This is the front half of a toy robot's silver upper arm, which joins a motorised shoulder to the forearm. Datum: the shoulder's centre; x outward along its axis, y in the arm's plane, z = 0 where the rear half closes on it.

Requirements:
- Drive: a disc at x = -37 to -35.5, radius 9.2, with 7.2 mm slots at ±y outside radius 6.95. Its spring and screw, 8 mm across, reach to x = -22.8.
- Bearing: a fixed rib at x = -19 to -17.4 with a 12.25 mm hole.
- Armour opening: 38.5 mm, round the axis near x = -3, in a slanting wall whose edge runs from x = -7 to 1.
- Swing 105°, ended by fixed stops at x = -15, about 15 mm from the axis.
- Forearm: two jaws with 7 mm holes, 15.8 mm either side of (29.1, -32.6), on a line 20° from x. Its opening takes a 26 mm tube.
- The rear half's screws come through at (15, -3.5) and (29, -32.5).
- A child's pull puts 2.9 N m on the shoulder.
- 60,000 a year.

One shell does five jobs here: coupling, journal, stop, elbow and forearm joint. I mould it in ABS, 2.6 mm thick, and paint it silver. Splitting the arm in its own plane lets the bent tube and every bore open straight out of the mould.

At the inner end, a cup of 14 mm bore surrounds spring and screw. Two prongs, 7 mm wide with the rear half's share, plug into the disc's slots. Behind the cup comes a 12 mm journal with a shoulder on each side of the bearing rib, so the arm can't be pulled out once the rib's halves close. Two lugs, 16.5 mm long from the axis, meet the stops. A pull round the axis puts 2.9 N m / 15 mm = 193 N on them together, before it reaches the journal.

The tube bends 70° on a 16 mm radius, with a web across the bend. A 7 mm cross pin is moulded on and reaches 18 mm either side for the jaws. A boxed rib carries it through the tube.

CAD program (FreeCAD, mm):

```python
"""Left upper arm front."""

import math

import FreeCAD as App
import Part
from FreeCAD import Vector

WALL = 1.8
LIP = ((0.88, -0.3), (1.74, -0.3), (1.72, 1.2), (0.97, 1.2))
LEAD_IN = 0.3  # chamfer of sockets, bores and pegs
RIB_DRAFT = 0.6
FAR = 60  # deeper than any half shell
ARM_D = 26
ARM_BEND_R = 16
ARM_BEND = 70
ARM_BEND_AT = 6
ARM_RUN = 29
CONE_R = 19
SCREW_D = 2.05
BOSS, SPIGOT = 5.6, 4.4
ARM_SCREWS = ((15, -3.5), (29, -32.5))
CUP_R = (7, 9.2)
CUP_END = -34
PRONG_END = -38
PRONG_HALF = 3.5
JOURNAL_R, JOURNAL_BORE, JOURNAL_END, JOURNAL_RIB, ARM_LUG = 6, 5.4, -21, (-19, -17.4), (16.5, 4.5)
ARM_WALL = 2.6  # the upper arms bear a hand's twist against the stops
CROSS_PIN_D = 7
CROSS_PIN_HALF = 18
CROSS_PIN_RUN = 23.5
BULKHEAD = 7.8

PIVOT = (ARM_BEND_AT, -ARM_BEND_R)
ACROSS = 90 - ARM_BEND  # heading square to the straight end of the arm


def tan(degrees):
    return math.tan(math.radians(degrees))


def polar(radius, degrees, centre=(0, 0)):
    return centre[0] + radius * math.cos(math.radians(degrees)), centre[1] + radius * math.sin(math.radians(degrees))


def polygon(points):
    """A flat face through 3D points."""
    return Part.Face(Part.makePolygon(points + points[:1]))


def prism(at, heading, length, width, z0, z1, draft):
    """A rectangle at z0, drawn to z1. It narrows on its way by the draft, and widens if that is negative."""
    x, y, lean = length / 2, width / 2, (z1 - z0) * tan(draft)
    solid = Part.makeWedge(-x, z0, -y, -y + lean, -x + lean, x, z1, y, y - lean, x - lean)
    turn = App.Rotation(Vector(0, 0, 1), heading) * App.Rotation(Vector(1, 0, 0), 90)
    solid.Placement = App.Placement(Vector(at[0], at[1], 0), turn)
    return solid


def post(at, d, z0, z1, draft=0.0):
    """A round pin or hole, d across at z0, with draft as in prism."""
    base, way, length = Vector(at[0], at[1], z0), Vector(0, 0, z1 - z0), abs(z1 - z0)
    if draft:
        return Part.makeCone(d / 2, d / 2 - length * tan(draft), length, base, way)
    return Part.makeCylinder(d / 2, length, base, way)


def peg(at, d, z0, z1):
    """A post whose tip, at z1, has a lead-in."""
    neck = z1 - math.copysign(1.5 * LEAD_IN, z1 - z0)
    return post(at, d, z0, neck).fuse(post(at, d, neck, z1, 35))


def spool(profile, at=(0, 0), heading=0):
    """The upper half of a profile of (along, radius) turned about an axis that lies in the parting plane."""
    solid = polygon([Vector(x, r, 0) for x, r in profile]).revolve(Vector(0, 0, 0), Vector(1, 0, 0), 180)
    solid.Placement = App.Placement(Vector(at[0], at[1], 0), App.Rotation(Vector(0, 0, 1), heading))
    return solid


def rod(at, heading, d, start, end):
    return spool(((start, 0), (end, 0), (end, d / 2), (start, d / 2)), at, heading)


def reach(solid, at):
    """How far from the parting the body ends over this point."""
    line = Part.makeLine(Vector(at[0], at[1], -1), Vector(at[0], at[1], FAR))
    return max(v.Z for v in line.common(solid).Vertexes)


def arm_run(along):
    """A point on the straight end of the upper arm."""
    return polar(along, -ARM_BEND, polar(ARM_BEND_R, ACROSS, PIVOT))


def upper_arm_body(inset=0):
    """x along the shoulder axis; the tube bends toward -y."""
    r = ARM_D / 2 - inset
    shoulder = spool((
        (-10 + inset, 0),
        (-9 + inset, CONE_R - inset),
        (-3 - inset / 2, CONE_R - inset),
        (ARM_BEND_AT - 2 - inset / 2, r + 0.8),
        (ARM_BEND_AT - 2 - inset / 2, r),
        (ARM_BEND_AT, r),
        (ARM_BEND_AT, 0),
    ))
    a, b, c = Vector(ARM_BEND_AT, -r, 0), Vector(ARM_BEND_AT, 0, r), Vector(ARM_BEND_AT, r, 0)
    section = Part.Face(Part.Wire([Part.Arc(a, b, c).toShape(), Part.makeLine(c, a)]))
    bend = section.revolve(Vector(PIVOT[0], PIVOT[1], 0), Vector(0, 0, -1), ARM_BEND)
    run = rod(arm_run(0), -ARM_BEND, 2 * r, 0, ARM_RUN + inset)
    return shoulder.fuse([bend, run]).removeSplitter()


def seam():
    """The lips along the outside of the bend and the straight stretch after it."""
    spare = 2.4
    section = [(inset * ARM_WALL / WALL, -high) for inset, high in LIP]

    radius = ARM_BEND_R + ARM_D / 2
    trim = math.degrees(spare / radius)
    profile = polygon([Vector(*polar(radius - inset, ACROSS + trim, PIVOT), z) for inset, z in section])
    curved = profile.revolve(Vector(PIVOT[0], PIVOT[1], 0), Vector(0, 0, 1), ARM_BEND - 2 * trim)

    end = CROSS_PIN_RUN - 9 + ARM_D / 2 * tan(ACROSS) - spare
    profile = polygon([Vector(*polar(ARM_D / 2 - inset, ACROSS, arm_run(spare)), z) for inset, z in section])
    straight = profile.extrude(Vector(*arm_run(end)) - Vector(*arm_run(spare)))
    return [curved, straight]


def hollowed(skin, room, screws, ribs):
    """A half shell with its ribs and screw bosses; each boss is located in its tube by a spigot."""
    bosses = [post(at, BOSS, -0.8, FAR, -RIB_DRAFT) for at in screws]
    spigots = [peg(at, SPIGOT, 0.5, -1) for at in screws]
    holes = [post(at, SCREW_D + 0.1, -2, min(reach(skin, at) - WALL - 0.6, 16), RIB_DRAFT) for at in screws]
    half = skin.cut(room.cut(ribs + bosses))
    half = half.fuse(seam() + spigots).removeSplitter()
    return half.cut(holes)


def upper_arm():
    (near, far), rim = JOURNAL_RIB, CUP_R[1]

    # a box carries the cross pin through the tube
    pin_at = arm_run(CROSS_PIN_RUN)
    bulkhead = prism(pin_at, ACROSS, ARM_D, BULKHEAD, -0.8, FAR, -RIB_DRAFT)
    bulkhead = bulkhead.cut(prism(pin_at, ACROSS, ARM_D - 9, BULKHEAD - 2 * WALL, -1, FAR, RIB_DRAFT))

    # across the bend
    middle = 90 - ARM_BEND / 2
    web = prism(polar(ARM_BEND_R, middle, PIVOT), middle, ARM_D, WALL, -0.8, FAR, -RIB_DRAFT)

    half = hollowed(upper_arm_body(), upper_arm_body(ARM_WALL), ARM_SCREWS, [bulkhead, web])

    journal = spool((
        (CUP_END - 0.1, 0),
        (CUP_END + 0.05, rim),
        (near - 0.7, rim),
        (near - 0.15, JOURNAL_R),
        (far + 0.15, JOURNAL_R),
        (far + 0.7, 8.5),
        (far + 1.9, 8.5),
        (far + 2.1, JOURNAL_R),
        (-8, JOURNAL_R),
        (-8, 0),
    ))

    # the prongs, with a lead-in
    prong = ((0, 0), (PRONG_END - 1, 0), (PRONG_END - 1, PRONG_HALF - 1.7), (PRONG_END + 0.7, PRONG_HALF), (0, PRONG_HALF))
    prong = polygon([Vector(x, -20, z) for x, z in prong]).extrude(Vector(0, 40, 0))
    prongs = rod((0, 0), 0, 2 * rim, PRONG_END, CUP_END + 1).common(prong)

    # two lugs end the swing
    lug_start, lug_end = far + 0.8, -8.5
    lugs = prism(((lug_start + lug_end) / 2, 0), 0, lug_end - lug_start, 2 * ARM_LUG[0], 0, ARM_LUG[1], RIB_DRAFT)

    # the cross pin stands out of the upper arm on both sides; the forearm's jaws close on it
    pins = [
        rod(pin_at, ACROSS, CROSS_PIN_D, -CROSS_PIN_HALF, 1 - ARM_D / 2),
        rod(pin_at, ACROSS, CROSS_PIN_D, ARM_D / 2 - 1, CROSS_PIN_HALF),
    ]

    cup = spool((
        (PRONG_END - 0.3, 0),
        (PRONG_END - 0.3, CUP_R[0]),
        (JOURNAL_END, CUP_R[0]),
        (JOURNAL_END + 0.05, JOURNAL_BORE / 2),
        (-6.5, JOURNAL_BORE / 2),
        (-6.5, 0),
    ))

    half = half.fuse([journal, prongs, lugs] + pins).removeSplitter()
    return half.cut(cup).removeSplitter()


result = upper_arm()
Part.show(result)
```
